The driven arm of a fast delta robot joins a reducer to a pair of ball studs; 180 are made a year, and low inertia matters. From the shoulder axis and the arm's middle plane, the reducer's 80 mm output face lies 15 mm to one side, with eleven M6 threads and a 6 mm dowel on a 63 mm circle. The elbow axis is 330 mm out, where two studs with M10 threads seat 19 mm either side of the middle plane. The tip carries up to 1,640 N in running. In a crash 33° above level, a damper face sloping at 31° and 55 mm from the axis pushes with 14 kN, 169 mm out. At 98.5° below level, a level damper face 31 mm above the axis and 88 mm behind it pushes with 23 kN. The arm passes a 56 mm wide slot. The drive bracket, whose face lies 24 mm from the middle plane on the reducer's side, has a 6 mm mastering hole 82.7 mm out from the shoulder axis and 27.9 mm below it, for a pin through the arm when the elbow is level with the shoulder. The two rods that hang on the studs are tied together across the arm by two springs 13 mm thick, 35 mm along the rods from the elbow axis and 25 mm to either side of them.

The studs' seats fix the width at 38 mm, so the arm is profiled from 6061-T6 plate. Hub seat and elbow thread are cut in one set-up, which keeps all arms the same length.

The outline tapers by 6.8° a side from an R55 hub, and the elbow lies 5° below its centre line. At 33° up, the back then slopes at 33 + 5 − 6.8 = 31° and meets the upper damper squarely.

Four windows save weight and leave 11 mm chords. The upper damper bends the chord over the third window hardest: 14 kN × 60 mm / 8 / 766 mm³ = 137 MPa, against a yield near 240 MPa.

A heel reaches 118 mm behind the axis for the lower damper. It is 16 mm deep at its tip and about 52 mm at the root: 23 kN × 34 mm / 16,900 mm³ = 46 MPa, with R20 at the root to soften the corner.

The hub has a 4 mm deep seat on the reducer side and a 14 mm pocket for the screw heads, with a 20 mm web between.

The lower edge is notched for the rods' springs. With the platform in the middle and all three arms rising, a spring would touch a plain edge from 16° up; at 33° it would overlap the arm by nearly 10 mm, and so be crushed before the upper damper acts. The notch runs from x = 277 to 297 mm and up to y = −6 mm in the program's axes, which clears the spring there by 2 mm even with the damper fully squeezed. The window nearest the elbow ends at x = 266 mm, 11 mm short of the notch. The neck above the notch is solid and 26 mm deep: 1,640 N × 52 mm / 4,280 mm³ = 20 MPa.

CAD program (CadQuery, mm):

```python
"""Upper arm."""

import math
import cadquery as cq


def sin(a): return math.sin(math.radians(a))


def cos(a): return math.cos(math.radians(a))


def tan(a): return math.tan(math.radians(a))


def polar(r, a): return r * cos(a), r * sin(a)


def circle_of(d, count, first=0): return [polar(d / 2, first + 360 * k / count) for k in range(count)]


def turned(a, r, t): return r * cos(a) - t * sin(a), r * sin(a) + t * cos(a)


SHOULDER_Z = 1278
ARM_L = 330
ARM_DOWN = 96.5
OVERRUN_DOWN = 2
LEAD = 0.5  # lead-in of bores and spigots
DRIVEN = -0.03
PLATE_Z = 1356
AXIS_DROP = PLATE_Z - SHOULDER_Z
ARM_W, ARM_HUB_R, ARM_TAPER, ARM_CRANK, ARM_TIP_R = 38, 55, 6.8, 5, 15
ARM_NOSE, ARM_NOSE_R, ARM_THROAT, ARM_THROAT_R = 323, 8, 297, 14
ARM_CHORD, ARM_WINDOW_R = 11, 6.5
ARM_NOTCH = [(277, -6), (297, -6), (297, -55), (277, -55)]  # open through the lower edge: room for the rods' spring when the arm is right up
ARM_WINDOWS = [(221, 266, 266, 198), (135, 208, 178, 165), (112, 123, 151, 86), (54, 98, 72, 54)]  # x of each window's corners: top two, bottom two
ARM_BALL = polar(ARM_L, -ARM_CRANK)
ARM_SEAT, ARM_POCKET, ARM_BORE = 4, (84, 14), 40
OUTPUT_D, OUTPUT_SCREWS, OUTPUT_DOWEL = 80, circle_of(63, 12, 90)[1:], polar(63 / 2, 90)  # ISO 9409-1, 63 bolt circle; eleven M6 hold 570 N m by friction
ZERO_D, ARM_ZERO = 6, (80, -35)  # a mastering pin passes through the arm into the bracket when the arm is level
HEEL_BUFFER_H = 47
HEEL_L, HEEL_T, HEEL_R, HEEL_ROOT, HEEL_ROOT_R = 118, 16, 4, 24, 20  # its length, its tip, and where it leaves the arm's lower edge
HEEL_FACE, HEEL_TURN = AXIS_DROP - HEEL_BUFFER_H, ARM_DOWN + OVERRUN_DOWN - ARM_CRANK
CLEAR = {3: 3.4, 4: 4.5, 5: 5.5, 6: 6.6, 8: 9, 12: 13.5}


def rounded(points, radius):
    return cq.Sketch().polygon([*points, points[0]]).vertices().fillet(radius)


def seat(d, depth):
    """A bore with its lead-in, down from z = 0."""
    return (
        cq.Workplane("XZ")
        .polyline([(0, 0), (d / 2 + LEAD, 0), (d / 2, -LEAD), (d / 2, -depth), (0, -depth)])
        .close()
        .revolve(360, (0, 0, 0), (0, 1, 0))
    )


def arm_edge(x, inset=0):
    """Half the upper arm's height at x."""
    return ARM_HUB_R / cos(ARM_TAPER) - x * tan(ARM_TAPER) - inset


def tip_tangent(point, side):
    """Where a line from the point touches the boss round the elbow's axis."""
    dx, dy = point[0] - ARM_BALL[0], point[1] - ARM_BALL[1]
    x, y = polar(ARM_TIP_R, math.degrees(math.atan2(dy, dx) + side * math.acos(ARM_TIP_R / math.hypot(dx, dy))))
    return ARM_BALL[0] + x, ARM_BALL[1] + y


top = polar(ARM_HUB_R, 90 - ARM_TAPER)
nose, throat, root = (ARM_NOSE, arm_edge(ARM_NOSE)), (ARM_THROAT, -arm_edge(ARM_THROAT)), (HEEL_ROOT, -arm_edge(HEEL_ROOT))
heel = [turned(HEEL_TURN, x, y) for x, y in ((-HEEL_L, HEEL_FACE - HEEL_T), (-HEEL_L, HEEL_FACE), (-math.sqrt(ARM_HUB_R ** 2 - HEEL_FACE ** 2), HEEL_FACE))]

arm = (
    cq.Workplane("XY")
    .moveTo(*top)
    .lineTo(*nose)
    .lineTo(*tip_tangent(nose, -1))
    .threePointArc((ARM_BALL[0], ARM_BALL[1] - ARM_TIP_R), tip_tangent(throat, 1))
    .polyline([throat, root, *heel], includeCurrent=True)
    .threePointArc((-ARM_HUB_R, 0), top)
    .close()
    .extrude(ARM_W / 2, both=True)
)
for corner, radius in ((nose, ARM_NOSE_R), (throat, ARM_THROAT_R), *zip((root, *heel), (HEEL_ROOT_R, HEEL_R, HEEL_R, HEEL_ROOT_R))):
    arm = arm.edges("|Z").edges(cq.selectors.NearestToPointSelector((*corner, 0))).fillet(radius)

for window in ARM_WINDOWS:
    corners = [(x, side * arm_edge(x, ARM_CHORD)) for x, side in zip(window, (1, 1, -1, -1))]
    arm = arm.cut(cq.Workplane("XY").placeSketch(rounded(corners, ARM_WINDOW_R)).extrude(ARM_W, both=True))
arm = arm.cut(cq.Workplane("XY").placeSketch(rounded(ARM_NOTCH, ARM_WINDOW_R)).extrude(ARM_W, both=True))

arm = arm.cut(seat(OUTPUT_D, ARM_SEAT).translate((0, 0, ARM_W / 2)))
arm = arm.cut(seat(*ARM_POCKET).rotate((0, 0, 0), (1, 0, 0), 180).translate((0, 0, -ARM_W / 2)))

for d, places in ((ARM_BORE, [(0, 0)]), (CLEAR[6], OUTPUT_SCREWS), (6 + DRIVEN, [OUTPUT_DOWEL]), (ZERO_D, [ARM_ZERO]), (10, [ARM_BALL])):
    arm = arm.copyWorkplane(cq.Workplane("XY", origin=(0, 0, ARM_W / 2))).pushPoints(places).hole(d)

result = arm
```
